- Job: carries one end of the pin on which a rock breaker's boom pivots, and ties together the two cheek plates on that side of the slewing head.
- Datum: the boom's centre plane, measured outward along the pin.
- Cheek plates: 15 thick, at 122 to 137 and 175 to 190. Their holes are cut to suit.
- Pin: 59.8 diameter, running right through.
- Inboard: a shim pack 90 across ends at 120.5 and needs 0.5 of float.
- Outboard: flat keepers and caps lie against the outer cheek's face at 190.
- Room: a band closes the gap between the cheeks; stay within 65 of the pin's axis.
- Load: 135 kN across the pin, reversing, with shock.
- Outdoors, in rock dust.
- 80 a year.

The boss has to bridge both cheeks and leave a flat face at each end. It runs from 121 to 190, so it is 69 long: 0.5 clear of the shims inboard, and flush with the outer cheek.

I turn it from S355 hollow bar, which welds readily to the cheeks. It is 90 outside for a 60 bore, so the wall is 15 and the inboard end, once its weld is dressed, backs the whole shim pack. Under 135 kN the pin presses on 60 × 67 mm between the lead-ins, which is 34 MPa.

Neither end stands out far enough for a fillet weld, and a fillet would foul the shims or the keeper. Both ends therefore have an 8 mm bevel, which the weld fills before it is dressed flat.

The bore is left under size and cut to 60 after welding, in line with the boss on the other side. A 1 mm lead-in at each mouth guides the pin.

CAD program (CadQuery, mm):

```python
"""Cheek boss. Its inboard end is z = 0, 121 out from the boom's centre plane, and z points outboard."""

import cadquery as cq

LEAD_IN = 1
CHEEK_OUT = 190
BIG_PIN = 60
END_FLOAT = 0.5
BUSH_FLANGE_T = 4.5
SHIM_T = 2
BIG_EYE = 90
BIG_BEVEL = 8
BOOM_HALF = 105
FOOT_BOSS_HALF = BOOM_HALF + 9
CHEEK_BOSS_Y = FOOT_BOSS_HALF + BUSH_FLANGE_T + SHIM_T + END_FLOAT
outside = BIG_EYE
bore = BIG_PIN
length = CHEEK_OUT - CHEEK_BOSS_Y

result = (
    cq.Workplane("XY")
    .circle(outside / 2)
    .extrude(length)
    .edges("%CIRCLE")
    .chamfer(BIG_BEVEL)
    .faces(">Z")
    .workplane()
    .hole(bore)
    .edges("%CIRCLE")
    .edges(cq.selectors.RadiusNthSelector(0))
    .chamfer(LEAD_IN)
)
```
